A switch rotor in glass-filled, flame-retardant PA6 has pockets, each with a pair of contact blades and their springs. This piece closes a pocket for good once they are in. Distances are from the rotor axis, which lies in the pocket's floor.

- The blades are 10 mm wide, measured outwards from the floor. Their outer edges are straight for 9.5 mm each way from the middle; beyond that the arms slant outwards.
- The pocket is 9.65 mm wide at 10.3 mm from its floor.
- Between the blades stands a land of the rotor, 10.3 mm high, 16 mm long and 2.35 mm wide on top. A V notch across its middle is 3 mm wide and 1.5 mm deep.
- Fixed live contacts begin at radius 19, and the rotor turns past them.
- Contact friction tries to tip the pair out of the pocket with 0.35 N m.
- 80,000 a year, for 8,000 ON-OFF cycles each.

The pocket is never opened again, so the keeper is welded to the land between the blades and needs no screw near live metal. It is moulded in the rotor's own PA6-GF30 V0, because like plastics weld well and it must insulate.

- It is a plain bar, 9.4 mm wide, which drops into the pocket's 9.65 mm and covers both blades and their springs.
- Its length is 18.6 mm. It bears on the straight part of the blades and stops before their arms slant outwards.
- It sits at 10.3 mm, which leaves the 10 mm blades 0.3 mm of play, so they can still float onto the contacts.
- The tipping load is about 0.35 N m / 18.6 mm = 19 N at one end, little for a bar 2.5 mm thick.
- At that thickness its corners stay within radius 15.9, over 3 mm from the fixed contacts.
- A V ridge, 2 mm long, drops into the notch and centres the keeper as it sinks in welding.
- Flat on flat, with no edge to melt first, glass-filled PA6 does not weld reliably by ultrasound. So the underside has an energy director on each side of the V: a pointed ridge 0.5 mm high, 1 mm wide and 5.5 mm long, along the middle of the land.
- On a flat underside, the ridge's melt would hold the keeper 0.25 mm² / 2.35 mm = 0.1 mm too high, or squeeze out against the blades. So each ridge stands in a recess 1.8 mm wide and 0.15 mm deep, whose 0.27 mm² takes the ridge's 0.25 mm². The keeper sinks 0.35 mm in welding, until its underside rests on the land's edges.

The part in build123d (millimetres):

```python
"""Blade keeper."""

from functools import cache
from build123d import *

POCKET = 9.4
KEEPER_L = 18.6


def outline(points, mode=Mode.ADD):
    """Sketches a face through corners (x, y) or (x, y, radius)."""
    face = Face(Wire.make_polygon([p[:2] for p in points]))
    for x, y, r in (p for p in points if len(p) == 3):
        face = face.fillet_2d(r, face.vertices().sort_by_distance((x, y))[:1])
    add(face, mode=mode)


@cache
def make_keeper():
    """Welded onto the rotor's land, over a pair of blades. The origin is in the middle of the land's top, 10.3 from the rotor axis;
    X runs along the blades, Y points outwards"""
    with BuildPart() as p:
        with BuildSketch():
            outline([(-1.5, 0), (0, -1.5), (1.5, 0)])
        extrude(amount=1, both=True)
        with BuildSketch(Plane.XZ):
            Rectangle(KEEPER_L, POCKET)
        extrude(amount=-2.5)
        for way in (1, -1):  # energy directors for the weld, each in a recess that takes its melt
            with BuildSketch(Plane.YZ.offset(way * 2)):
                outline([(-1, -0.9), (0.15, -0.9), (0.15, 0.9), (-1, 0.9)])
            extrude(amount=way * 5.5, mode=Mode.SUBTRACT)
            with BuildSketch(Plane.YZ.offset(way * 2)):
                outline([(-0.35, 0), (0.15, -0.5), (0.15, 0.5)])
            extrude(amount=way * 5.5)
    return p.part


result = make_keeper()
```
